- Carries a belt-driven slide that pushes cassettes sideways into a drawer below.
- Datum: x right from the machine's centreline, y back from its front, heights from this part's top.
- Four posts below, with M5 threads: x -56 and 158, y 92 and 126.
- Rail on y 70: eleven M3 screws at 20 mm pitch, from x -89.5. Rubber stops with M4 studs at x -98.95 and 119.95.
- Motor below at (-125.5, 92): four M3 on a 31 mm square, pilot 22 mm. It must shift 3 mm along x to tension the belt.
- Idler: M5 at (138.5, 92). Home sensor: M3 at x -112.5, y 47 and 66.
- The carriage's clamp passes 2 mm above, as far back as y 89.
- The pusher hangs down in front as far back as y 58.5, from x -65 to 118. Two more posts, 14 mm hexagon with flats to left and right, pass at (157, 63) and (-159, 130).
- Belt pull: 27 N at stall. 200 a year.

Everything here bolts to one level, so a flat plate does it. I cut it by laser from 5 mm aluminium, then mill the slots and make all holes in one set-up, so that rail, motor and idler stay in line. Five millimetres gives an M3 screw ten turns of thread, and the rail needs no nuts below.

The front edge lies at y 60. That leaves 1.5 mm to the hanging pusher and 5.5 mm of land in front of a 9 mm rail. Only at the left, outside the pusher's path, does a tongue run forward to y 41 for the home sensor. The right front corner is cut back to y 76 to let the post at (157, 63) pass, and the left edge stops 2 mm short of the one at (-159, 130).

The post screws are countersunk, because the clamp sweeps over the one at (-56, 92) and would strike a raised head. The motor's holes are slots, 3 mm longer than wide, along the belt.

The model, in CadQuery:

```python
"""Bridge. x and y are the machine's; z runs up from the underside, so the top lies at z 5."""

import cadquery as cq

BRIDGE_T = 5
BRIDGE_POSTS = [(x, y) for x in (-56, 158) for y in (92, 126)]
RAIL_PITCH = 20
BLOCK_L = 28.9
BELT_OFFSET = 22
FLAG_Y = -13.5
SENSOR_HOLES = 19
SENSOR_BACK = 12
BUFFER_D = 10
FEED_Y, FEED_HOME, FEED_STROKE, FEED_PULLEYS = 70, -79.5, 180, (-125.5, 138.5)
MOTOR_HOLES = 31
MOTOR_PILOT = 22
TENSION = 3
CLEAR = {3: 3.4, 5: 5.5}
SUNK = 2.24


def about(middle, size):
    return middle - size / 2, middle + size / 2


def rail_length(stroke):
    return int(stroke + BLOCK_L)


def rail_holes(middle, y, stroke):
    count = (rail_length(stroke) - 8) // RAIL_PITCH + 1
    return [(middle + RAIL_PITCH * (k - (count - 1) / 2), y) for k in range(count)]


def buffers(middle, y, stroke):
    return [(x, y) for x in about(middle, stroke + BLOCK_L + BUFFER_D)]


def motor_holes(x, y):
    return [(u, v) for u in about(x, MOTOR_HOLES) for v in about(y, MOTOR_HOLES)]


FEED_RAIL = (FEED_HOME + FEED_STROKE / 2, FEED_Y, FEED_STROKE)
FEED_MOTOR, FEED_IDLER = [(x, FEED_Y + BELT_OFFSET) for x in FEED_PULLEYS]
FEED_SENSOR = [(FEED_HOME - 21 - SENSOR_BACK, y) for y in about(FEED_Y + FLAG_Y, SENSOR_HOLES)]

plate = (
    cq.Workplane("XY")
    .polyline([(-150, 41), (-92, 41), (-92, 60), (140, 60), (140, 76), (169, 76), (169, 136), (-150, 136)])
    .close()
    .extrude(BRIDGE_T)
    .edges("|Z")
    .fillet(3)
)

result = (
    plate.faces(">Z")
    .workplane(origin=(0, 0, 0))
    # The motor slides in these to tension its belt.
    .pushPoints(motor_holes(*FEED_MOTOR))
    .slot2D(CLEAR[3] + TENSION, CLEAR[3])
    .cutThruAll()
    .pushPoints([FEED_MOTOR])
    .slot2D(MOTOR_PILOT + 0.4 + TENSION, MOTOR_PILOT + 0.4)
    .cutThruAll()
    .pushPoints(BRIDGE_POSTS)
    .cskHole(CLEAR[5], SUNK * 5, 90)
    .pushPoints(rail_holes(*FEED_RAIL) + FEED_SENSOR)
    .hole(3)
    .pushPoints(buffers(*FEED_RAIL))
    .hole(4)
    .pushPoints([FEED_IDLER])
    .hole(5)
)
```
